We need the plate that closes the work side of one tower on an induction heater. Inside the tower stands an iron pole with strong 50 Hz flux. Outside, hot oily gears pass close by and sometimes knock it.

Datum: inner face of the tower's front plate (y = 0) and top of the floor between the towers (z = 0). The back plate's inner face is at y 90 and the underside of the tower's cap at z 133.5. Floor and cap are 1.5 mm sheet, and the gap between the towers must stay flat and clear.

Front plate, outer side and back plate are joined to one another. If this plate closed the ring round the pole, it would be a shorted turn with 0.6 V in it. An insulating strip 1.5 mm thick is fixed to the back plate's inner face, and sealant must get in beside it. Yearly need: 500.

Two things decide this plate: it stands beside a pole, and it must not close a ring round it. Mild steel would draw flux and grow hot, so it is non-magnetic stainless 304.

The plate is 88 mm deep in a 90 mm space. It is welded to the front plate, floor and cap, and stops 2 mm short of the back plate. The insulating strip takes 1.5 mm of that, and the other 0.5 mm is left for sealant, which keeps oil out.

The height is the full 133.5 mm from floor to cap. At 1.5 mm it matches the sheets it is welded to, so the welds heat both sides alike. It has no folds or holes, only a laser-cut outline, and its face towards the work stays flat. It is coated with the finished tower.

The model, in OpenSCAD:

```openscad
// Inner wall.

$fn = 96;

LENGTH = 366;
DECK_H = 115;
TOWER_Y = 273;
TOWER_H = 250;
SHEET = 1.5;  // hood and towers
BACK_Y = LENGTH - SHEET;  // inner face of the back plate
COVER_Y = TOWER_Y + SHEET;  // inner face of the front plate
COVER_L = BACK_Y - COVER_Y;
BREAK = 2;  // slit and insulated seam that keep the towers from being shorted turns

cube([SHEET, COVER_L - BREAK, TOWER_H - DECK_H - SHEET]);
```
